Five 4 mm safety sockets of a test adapter sit in one plate, which also shuts the grip head. Distances run inward from the head's rim.

- Head: round rim, radius 32.7 mm, wall 2, with four lobes of radius 9.3 centred at (±22, ±22). Two bosses with 2.3 mm pilot holes end 5.3 mm inside, at (0, ±19.5). They take 2.9 × 13 mm thread-forming screws with 5.5 mm heads.
- Sockets at (0, 0) and (±19, ±19): threaded body 12 mm, two flats 11 apart, facing ±y on the middle one and along the diagonals on the others. A 14.5 mm collar bears outside and a ring nut inside; they grip up to 6.5 mm.
- Each lead pulls with up to 50 N, and no socket may turn.
- The adapter lies on this plate's edge and must not roll. It goes into a 75 mm square pocket.
- V-0 plastic; 5,000 a year.

I mould the plate in PC-ABS V0 with every hole along the pull, so it needs no slides.

Thickness follows from the leads. Two corner leads on one side pull 100 N, 19 mm from the line through the screws. Along that line about 42 mm of plate is left between the holes, so at 3.5 mm thick the stress is 1,900 / (42 × 3.5² / 6), about 22 MPa, well under the 50 or so that PC-ABS stands. It also suits the sockets' grip.

The outline has four shallow arcs, 65.8 mm across, with 9 mm corners. It covers the lobes and lies steady on any side. The socket holes are 12.2 mm with flats 11.2 apart, which stop the bodies turning.

Two wells rise 8.8 mm from the outer face to meet the head's bosses and sink the screw heads. Four short lips, 0.15 mm clear of the head's wall, centre the plate between the lobes.

The part in CadQuery (millimetres):

```python
"""Socket plate. Shuts the head and carries the sockets: earth in the middle, the others toward the corners.

The outer face is at z = 0 and z runs into the head, whose rim lies at z = PLATE_T.
"""

from math import cos, radians, sin, tan
import cadquery as cq

DRAFT = 0.5
SLOPE = tan(radians(DRAFT))
PLAY = 0.15  # a side, between mouldings
NIP = 0.2  # gap kept over the head's deck, from which its bosses hang; the wells meet those bosses without a gap
SCREW_HOLE = 3.2
SCREW_R = 19.5  # all housing screws stand on this circle
BOSS_L = 42
WELL_D, WELL_BORE, WELL_FLOOR = 9, 6, 2
PLATE_SCREWS = (90, 270)
SPIGOT_L = 4
HEAD_H = 54.5
HEAD_R = 32.7
HEAD_WALL = 2
DECK_T = 3
DECK_Z = HEAD_H - SPIGOT_L - NIP
PLATE_W, PLATE_DIAGONAL, PLATE_T, PLATE_CORNER_R, PLATE_EDGE_R = 65.8, 86.5, 3.5, 9, 2
PLATE_WELL = PLATE_T + DECK_Z - DECK_T - BOSS_L  # it meets the head's boss
LIP_H, LIP_T, LIP_ARC, SOCKET_PITCH, SOCKET_HOLE, SOCKET_HOLE_FLATS = 3, 1.6, 40, 38, 12.2, 11.2
CORNER = SOCKET_PITCH / 2
SOCKETS = {"PE": (0, 0, 90), "L1": (-CORNER, CORNER, -45), "L2": (-CORNER, -CORNER, 45),
           "L3": (CORNER, -CORNER, 135), "N": (CORNER, CORNER, -135)}  # x, y, way that the flats face


def polar(radius, angle):
    return radius * cos(radians(angle)), radius * sin(radians(angle))


def turned(*outline, arc=360):
    """A body of revolution about z from (radius, height) corners."""
    return cq.Workplane("XZ").polyline(outline).close().revolve(arc, (0, 0, 0), (0, 1, 0))


def drafted(radius, z0, z1, slope=SLOPE):
    """A round body that has this radius at z0 and narrows toward z1."""
    return turned((0, z0), (radius, z0), (radius - abs(z1 - z0) * slope, z1), (0, z1))


def double_d(diameter, flats, height):
    """A round body with two flats that widens upward from z = 0."""
    near, far = flats / 2, flats / 2 + height * SLOPE
    between_flats = (
        cq.Workplane("XZ")
        .polyline([(-near, 0), (near, 0), (far, height), (-far, height)])
        .close()
        .extrude(diameter, both=True)
    )
    return drafted(diameter / 2, 0, height, -SLOPE).intersect(between_flats)


def screw_well(height):
    """A sunk seat for a screw's head, rising from z = 0: its body and its hollow."""
    seat = height - WELL_FLOOR
    bore = drafted(WELL_BORE / 2 + seat * SLOPE, 0, seat)
    return drafted(WELL_D / 2, 0, height), bore.union(drafted(SCREW_HOLE / 2, 0, height))


well, hollow = screw_well(PLATE_WELL)
lip_r = HEAD_R - HEAD_WALL - PLAY

plan = cq.Workplane("XY").moveTo(*polar(PLATE_DIAGONAL / 2, -45))
for angle in range(0, 360, 90):
    plan = plan.threePointArc(polar(PLATE_W / 2, angle), polar(PLATE_DIAGONAL / 2, angle + 45))
plate = (
    plan.close()
    .extrude(PLATE_T)
    .edges("|Z").fillet(PLATE_CORNER_R)
    .faces("<Z").edges().fillet(PLATE_EDGE_R)
)

# Four lips find the head's wall between the lobes
lip = turned(
    (lip_r - LIP_T, PLATE_T), (lip_r, PLATE_T), (lip_r - 0.2, PLATE_T + LIP_H), (lip_r - LIP_T + 0.1, PLATE_T + LIP_H),
    arc=LIP_ARC,
)
for angle in range(0, 360, 90):
    plate = plate.union(lip.rotate((0, 0, 0), (0, 0, 1), angle - LIP_ARC / 2))

# Screw wells, and holes whose two flats keep the sockets from turning
for angle in PLATE_SCREWS:
    at = (*polar(SCREW_R, angle), 0)
    plate = plate.union(well.translate(at)).cut(hollow.translate(at))
socket_hole = double_d(SOCKET_HOLE, SOCKET_HOLE_FLATS, PLATE_T)
for x, y, way in SOCKETS.values():
    plate = plate.cut(socket_hole.rotate((0, 0, 0), (0, 0, 1), way).translate((x, y, 0)))

result = plate
```
